- Job: the fixed catch for a glass incubator door. The door's knob swings a ramped tongue behind it and so draws the door onto its gasket.
- Datum: the cabinet's front face, level with the knob's axis.
- Tongue: 28 mm wide, with its outer face 27.7 mm ahead of the datum when latched. Its tip sweeps a 45 mm radius about the knob.
- The catch lies upright, centred 40.5 mm from the knob's axis.
- It is fixed to a 2 mm stainless plate lying on the front face.
- Load: 50 N outward, when someone tugs the latched door.
- Damp air and 70% ethanol. The tongue rubs on it many times a day.
- 3,000 a year.

The tongue needs a smooth bar to slide under and open space beside it to swing in. A wire staple gives both, and its round surface suits a rubbing ramp. I bend it from 4 mm stainless 304.

The bar's centre stands 29.7 mm ahead of the face, so its underside meets the tongue at 27.7 mm. The tongue's tip circle crosses the wire's inner side 23.3 mm above and below the knob's level. With the legs 62 mm apart, their inner faces are at 29 mm and stay clear of the sweep. Bends of 8 mm centre radius leave 46 mm of straight bar for the 28 mm tongue.

Treated as simply supported, the bar sees 50 x 62 / 4 = 775 N mm, or 123 MPa. A 3 mm wire would see over 290 MPa and could take a set. The leg ends run through to the back of the plate for welding.

CAD program (CadQuery, mm):

```python
"""Keeper loop."""

import cadquery as cq

GLASS_Y = -14.5
FRAME_T = 17
LOOP_SPAN = 62
LOOP_D = 4
LOOP_R = 8
LATCH_T = 1.5
KNOB_PLAY = 0.2
TONGUE_T = 3
KNOB_Y = GLASS_Y - FRAME_T / 2 - LATCH_T - KNOB_PLAY
LOOP_Y = KNOB_Y - TONGUE_T - LOOP_D / 2

y, z = LOOP_SPAN / 2, -LOOP_Y
path = (
    cq.Workplane("YZ")
    .moveTo(-y, 0)
    .lineTo(-y, z - LOOP_R)
    .tangentArcPoint((LOOP_R, LOOP_R), relative=True)
    .lineTo(y - LOOP_R, z)
    .tangentArcPoint((LOOP_R, -LOOP_R), relative=True)
    .lineTo(y, 0)
)

result = cq.Workplane("XY").moveTo(0, -y).circle(LOOP_D / 2).sweep(path)
```
